Under a robot's arm, a shaft's lower bearing sits in an eccentric sleeve that needs a cover from below, which also keeps the bearing's 19 mm outer ring from dropping. Measured from the boss face and the sleeve's axis, that ring lies 2.5 mm up and 0.5 mm off the axis in a direction set at assembly; the shaft's turning end screw and washer stay within radius 6 and hang 0.7 mm below the face; the boss lies in a recess 35 mm across with two M3 threads at radius 14.2, ±112° from the arm's direction, and on the arm's outer side another cover passes 3 mm below the face. Loads are slight, it is in view, and 2,000 are needed a year.

The cover is round and small, so it is turned from 6061-T6 bar, drilled in a jig and painted.

The disc is 34 mm across, with 0.5 mm of play in the recess, and 2.8 thick, which just passes above the neighbouring cover.

A ring on its upper side, 17.8 mm across, reaches 2.5 mm up to the bearing's outer ring. The bearing's bore is 0.5 mm off centre, so its wall comes as near as 9.0 mm to the axis. A ring of radius 8.9 goes in whichever way the sleeve is turned.

Inside, a 14 mm hollow goes 1.6 mm below the boss face. It clears the turning washer by 1 mm and the screw head by 0.9, and leaves a 1.2 mm floor. The two screw heads are sunk by 1.3 mm.

The model, in CadQuery:

```python
"""Bearing cap."""

import math
import cadquery as cq


def polar(r, angle):
    return r * math.cos(math.radians(angle)), r * math.sin(math.radians(angle))


def pairs(*spots):
    """Each spot, and its twin across the centre line."""
    return [(x, side * y) for x, y in spots for side in (1, -1)]


CLEAR = {3: 3.4, 4: 4.5, 5: 5.5, 6: 6.6}
BEARING_D = 19
BEARING_Z = 188
SLEEVE_OFFSET = 0.5
BOSS_BOTTOM = 185.5
BEARING_CAP_D, BEARING_CAP_THICK, BEARING_CAP_ROOM, BEARING_CAP_FLOOR, BEARING_CAP_SINK = 34, 2.8, 14, -1.6, 1.3
BEARING_CAP_SCREWS = pairs(polar(14.2, 112))

pilot, reach = BEARING_D / 2 - SLEEVE_OFFSET - 0.1, BEARING_Z - BOSS_BOTTOM

spigot = cq.Workplane("XY").circle(pilot).extrude(reach).faces(">Z").edges().chamfer(0.3)

cap = (
    cq.Workplane("XY")
    .circle(BEARING_CAP_D / 2)
    .extrude(-BEARING_CAP_THICK)
    .edges("%CIRCLE")
    .chamfer(0.3)
    .union(spigot)
    .faces(">Z")
    .workplane(origin=(0, 0, 0))
    .circle(BEARING_CAP_ROOM / 2)
    .cutBlind(BEARING_CAP_FLOOR - reach)
    # screws, their heads sunk into the underside
    .faces("<Z")
    .workplane(origin=(0, 0, 0))
    .pushPoints(BEARING_CAP_SCREWS)
    .cboreHole(CLEAR[3], 7, BEARING_CAP_SINK)
)

result = cap
```
